This is the underside of a drone's removable left outer wing, 30 a year.

Stations count outboard from the wing seam, y aft from the root's leading edge. The panel ends at station 1925. Chord goes from 330 to 165 mm and thickness from 50 to 22 mm, with a straight trailing edge at y = 330. The section is NACA four-digit with 2% camber at 40%, and 2.2 mm thick at the trailing edge. Leave 1 mm free at the seam.

The upper surface is bonded on at nose and trailing edge; rear spar, ribs and foam cores are bonded inside. The aileron fills stations 866 to 1912, and the fixed wing ends there at y = 262, on the back of a 3 mm rear spar. A servo hatch of 104 x 52 mm, centred on station 1389 and y = 230, sits flush in the surface.

Expect 2 kPa of mean air load at 3.8 g, and rain.

Foam and ribs hold the shape, so the skin can be thin: 1 mm polycarbonate, formed over a tool and routed. I make the surface from straight lines between the root and tip sections. That keeps the taper even and the tool simple to cut.

The skin starts 1 mm outboard of the seam and is 1,924 mm long. It ends at the chord line at the nose, where a 0.16 mm bond joins it to the upper skin; this also lets it draw off the tool.

One cut removes everything behind y = 262 over the aileron's length. The hatch opening is 105 x 53 mm, which leaves 0.5 mm round the hatch. Between the two cuts only 5.5 mm of sheet remains. That strip would be weak alone, but the rear spar is bonded to its back edge. Opening corners have a 2 mm radius.

CAD program (FreeCAD, mm):

```python
"""Left lower skin."""

import math
import FreeCAD as App
import Part
from FreeCAD import Vector

EDGE_GLUE = 0.16
SPAN = 5000
SEAM_X = 575
CHORD, TIP_CHORD, ROOT_THICK, TIP_THICK = 330, 165, 50, 22
CAMBER, CAMBER_AT, EDGE = 0.02, 0.4, 1.1  # the section, and half the trailing edge
PANEL = SPAN / 2 - SEAM_X
SKIN = 1
AILERON_FROM = 866
AILERON_TO = 1912
HINGE_Y = 272
FLAP_CHORD = 58
COVE = 10
HATCH_W = 104
HATCH_L = 52
HATCH_Y = -42
HATCH_GAP = 0.5


def foil(chord, thick, camber, side, inset=0.0, lead=0.0):
    """Points (y, z) along the upper (side 1) or lower (-1) face of an aerofoil, inset from its outside."""
    def point(u):
        bow = (2 * CAMBER_AT * u - u * u) / CAMBER_AT ** 2 if u < CAMBER_AT else (1 - u) * (1 + u - 2 * CAMBER_AT) / (1 - CAMBER_AT) ** 2
        half = 5 * (0.2969 * math.sqrt(u) - 0.126 * u - 0.3516 * u ** 2 + 0.2843 * u ** 3 - 0.1036 * u ** 4)  # NACA four-digit section
        return Vector(lead + u * chord, camber * chord * bow + side * (thick * half + EDGE * u), 0)

    points = [(lead + inset, 0)]
    for k in range(1, 16):
        u = 1 - math.cos(k * math.pi / 32)
        along = (point(u + 1e-5) - point(u - 1e-5)).normalize()
        points.append((point(u).x + side * inset * along.y, point(u).y - side * inset * along.x))
    return [*points, (lead + chord, side * (EDGE - inset))]


def curve(points):
    spline = Part.BSplineCurve()
    spline.interpolate(Points=points, Parameters=[float(k) for k in range(len(points))])
    return spline.toShape()


def taper(ends, station):
    return ends[0] + (ends[1] - ends[0]) * station / PANEL


def wing_foil(station, side, inset=0.0):
    """The wing's face at a station along the outer panel."""
    chord = taper((CHORD, TIP_CHORD), station)
    return foil(chord, taper((ROOT_THICK, TIP_THICK), station), CAMBER, side, inset, lead=CHORD - chord)


def skin_section(station, side):
    """Upper and lower skin are bonded to each other at the nose and along the trailing edge."""
    outside, inside = (
        [Vector(station, y, z) for y, z in [(points[0][0], side * EDGE_GLUE / 2), *points[1:]]]
        for points in (wing_foil(station, side, inset) for inset in (0, SKIN))
    )
    return Part.Wire([
        curve(outside),
        Part.LineSegment(outside[-1], inside[-1]).toShape(),
        curve(inside[::-1]),
        Part.LineSegment(inside[0], outside[0]).toShape(),
    ])


AILERON_MID = (AILERON_FROM + AILERON_TO) / 2
WINDOW_R = 2


def routed(windows):
    cutters = []
    for x, y, long, wide in windows:
        box = Part.makeBox(long, wide, 2 * ROOT_THICK, Vector(x - long / 2, y - wide / 2, -ROOT_THICK))
        upright = [e for e in box.Edges if e.BoundBox.ZLength > ROOT_THICK]
        cutters.append(box.makeFillet(WINDOW_R, upright))
    return cutters


SEAM_PLAY = 1
HATCH_WINDOW = (HATCH_W + 2 * HATCH_GAP, HATCH_L + 2 * HATCH_GAP)
AILERON_WINDOWS = [(AILERON_MID, HINGE_Y - COVE + FLAP_CHORD, AILERON_TO - AILERON_FROM, 2 * FLAP_CHORD)]
SERVO_WINDOWS = [*AILERON_WINDOWS, (AILERON_MID, HINGE_Y + HATCH_Y, *HATCH_WINDOW)]
side = -1

skin = Part.makeLoft([skin_section(station, side) for station in (SEAM_PLAY, PANEL)], True, True)
for cutter in routed(SERVO_WINDOWS):
    skin = skin.cut(cutter)

result = skin
Part.show(result)
```
